The last gear in the camera tilt of a toy drone has to turn the camera pod, yet let it slip when a child turns it by hand; 200,000 a year are needed. It meshes with a nylon gear of 22 teeth, module 0.5, 20°, profile shift −0.25, at 10.5 mm centres. Measured along the axis from the outer face of a fixed plate 1 mm thick with a 3.15 mm bore, the mating teeth run from about 0.15 to 1.25 mm outward, a rib of the cover stands at 1.5 mm, and inward the pod offers a 3.2 mm bore, which opens into the hollow pod at 3.8 mm, with a 3 × 1 O-ring at 2.5 mm in a groove 4.55 mm across, which should slip at about 8 mN m.

Wheel and axle are one piece, so the only joint that can slip is the O-ring. The axle is 4.3 mm long and tapers slightly from 3.05 mm. At the ring it is 3.0 mm thick, which leaves 0.775 mm for the 1 mm cord: a squeeze of 22%.

The centre distance calls for 20 teeth, and a profile shift of +0.25 balances the mate's. The teeth are 1.1 mm wide. At slip they carry 8 mN m / 5 mm = 1.6 N, at most 13 MPa at their roots, which is light for acetal. Acetal also runs well on nylon and turns freely in the plate.

A 1.2 mm hole from the outer face leaves the outer 2.5 mm of the axle with a wall near 0.95 mm, so it sinks less. The gate is at the axle's tip, where its stub can't reach a tooth.

The part in FreeCAD (millimetres):

```python
"""Tilt wheel. Its axle is the pod's left trunnion, and turns the pod through an O-ring that slips at about 8 mN m.

z points outward from the inner face of the teeth, which lies 0.15 outside the plate's outer face.
"""

import math
import FreeCAD as App
import Part
from FreeCAD import Vector

DRAFT, RIB_DRAFT = 1.0, 0.55
TRUNNION_D = 3.0
MODULE = 0.5
WHEEL_TEETH = 20
BACKLASH = 0.08
SHIFT = 0.25
GEAR_T = 1.1
TRAIN_ANGLE = -15
AXLE_L = 4.3


def tan(degrees):
    return math.tan(math.radians(degrees))


def polar(r, degrees):
    return Vector(r * math.cos(math.radians(degrees)), r * math.sin(math.radians(degrees)), 0)


def post(x, y, z0, z1, d, draft):
    """A round post, d across at z0, that narrows toward z1 (above or below) by the draft."""
    h = abs(z1 - z0)
    return Part.makeCone(d / 2, d / 2 - h * tan(draft), h, Vector(x, y, z0), Vector(0, 0, z1 - z0))


def spline(points):
    curve = Part.BSplineCurve()
    curve.interpolate(points)
    return curve.toShape()


def gear(teeth, shift, phase, face):
    """An involute spur gear of 20 degrees, with a tooth at the angle phase."""
    pitch = MODULE * teeth / 2
    base, tip, root = pitch * math.cos(math.radians(20)), pitch + MODULE * (1 + shift), pitch - MODULE * (1.25 - shift)

    def involute(r):
        a = math.acos(min(base / r, 1))
        return math.tan(a) - a

    def half(r):
        return math.degrees((MODULE * (math.pi / 2 + 2 * shift * tan(20)) - BACKLASH / 2) / (2 * pitch) + involute(pitch) - involute(r))

    radii = [root, (max(base, root) + pitch) / 2, (pitch + tip) / 2 - 0.1, tip]
    edges = []
    for k in range(teeth):
        at = phase + 360 * k / teeth
        edges += [
            spline([polar(r, at - half(r)) for r in radii]),
            Part.LineSegment(polar(tip, at - half(tip)), polar(tip, at + half(tip))).toShape(),
            spline([polar(r, at + half(r)) for r in radii[::-1]]),
            Part.LineSegment(polar(root, at + half(root)), polar(root, at + 360 / teeth - half(root))).toShape(),
        ]
    return Part.Face(Part.Wire(edges)).extrude(Vector(0, 0, face))


axle = post(0, 0, 0, -AXLE_L, TRUNNION_D + 0.05, RIB_DRAFT)
axle = axle.makeChamfer(0.3, [e for e in axle.Edges if e.CenterOfMass.z < -AXLE_L + 0.01])

wheel = gear(WHEEL_TEETH, SHIFT, TRAIN_ANGLE, GEAR_T).fuse(axle)
wheel = wheel.cut(post(0, 0, GEAR_T, -2.5, 1.2, DRAFT))

result = wheel
Part.show(result)
```
